- Petrol spilt at the filler collects in a sheet-metal trough. This part leads it out of the machine, away from battery and wiring.
- Datum: inner face of the trough's rear end; x to the rear.
- Trough end: 2 mm steel, with a hole of 12.2 whose axis is 4.5 above the trough's floor.
- Machine's rear wall: leans forward at 45 degrees; its outer face crosses the hole's axis at x = 56.5. It has a slot for the outlet, 44 wide and 22 high along the slope, whose lower edge lies at x = 63.6 and 7.1 below the axis; seen from the rear, the slot is open up to 6.3 above the axis. Below the slope the wall stands upright, with its outer face at x = 70. It is fitted later, from the rear.
- Flow by gravity only; no pressure, no load.
- The joint at the trough must be tight against petrol.
- 200 a year.

The pipe has to empty the trough fully and drop the petrol outside. A sawn length of 12 × 1.5 mm S235 tube does it, welded into the trough's end all round, so the joint is tight and needs no seal that petrol could attack. The 1.5 mm wall is near the sheet's 2 mm, so both heat alike under the torch.

The bore is 9 mm. With the axis 4.5 mm above the floor, the bore's lowest line is level with it, and no puddle stays behind.

The length is 80 mm, so the pipe ends 10 mm behind the wall's upright part, and drips clear of it. A pipe of 66 mm stands 9.5 mm out of the leaning wall at the axis, but its lower edge only 3.5 mm, because the wall comes further back there. That is too little: the slot's lower edge lies only 1.1 mm below the pipe and would be 2.4 mm in from its end, so petrol that clings to the pipe's underside could run back through the slot into the machine. The straight, plain end lets the rear wall slide over it, but the 22 mm slot leaves only 0.3 mm to spare above the pipe, which is less than folded and welded sheet holds. The rear wall's designer is therefore asked to move the slot's upper edge 3 mm further up the slope, which makes the slot 25 mm high and leaves 2.4 mm.

CAD program (build123d, mm):

```python
"""Drain pipe. It lies along z, which is the brief's x: z = 0 is the inner face of the trough's end, and +z points to the rear."""

import math
from build123d import *

DRAIN_D = 12
DRAIN_WALL = 1.5
DRAIN_L = 80  # ends 10 behind the rear wall's upright part, so that petrol drips clear of it


def outline(points, radius=0):
    """A polygon with rounded corners; a third number in a point is that corner's own radius."""
    corners = [(Vector(p[0], p[1]), p[2] if len(p) > 2 else radius) for p in points]
    if sum(a[0].cross(b[0]).Z for a, b in zip(corners, corners[1:] + corners[:1])) < 0:
        corners.reverse()
    turns = []
    for (before, _), (here, r), (after, _) in zip(corners[-1:] + corners, corners, corners[1:] + corners[:1]):
        back, on = (before - here).normalized(), (after - here).normalized()
        half = math.radians(back.get_angle(on)) / 2
        reach = r / math.tan(half)
        turns.append((here + back * reach, here + (back + on).normalized() * (r / math.sin(half) - r) if r else None, here + on * reach))
    edges = []
    for (start, middle, end), following in zip(turns, turns[1:] + turns[:1]):
        if middle is not None:
            edges.append(Edge.make_three_point_arc(start, middle, end))
        if (following[0] - end).length > 1e-5:
            edges.append(Edge.make_line(end, following[0]))
    return Face(Wire(edges))


def spin_round(profile, mode=Mode.ADD):
    """Revolves a profile of (radius, z) about z."""
    revolve(Plane.XZ * outline(profile), Axis.Z, mode=mode)


outer = DRAIN_D
bore = DRAIN_D - 2 * DRAIN_WALL
height = DRAIN_L

with BuildPart() as ring:
    spin_round([(bore / 2, 0), (outer / 2, 0), (outer / 2, height), (bore / 2, height)])

result = ring.part
```
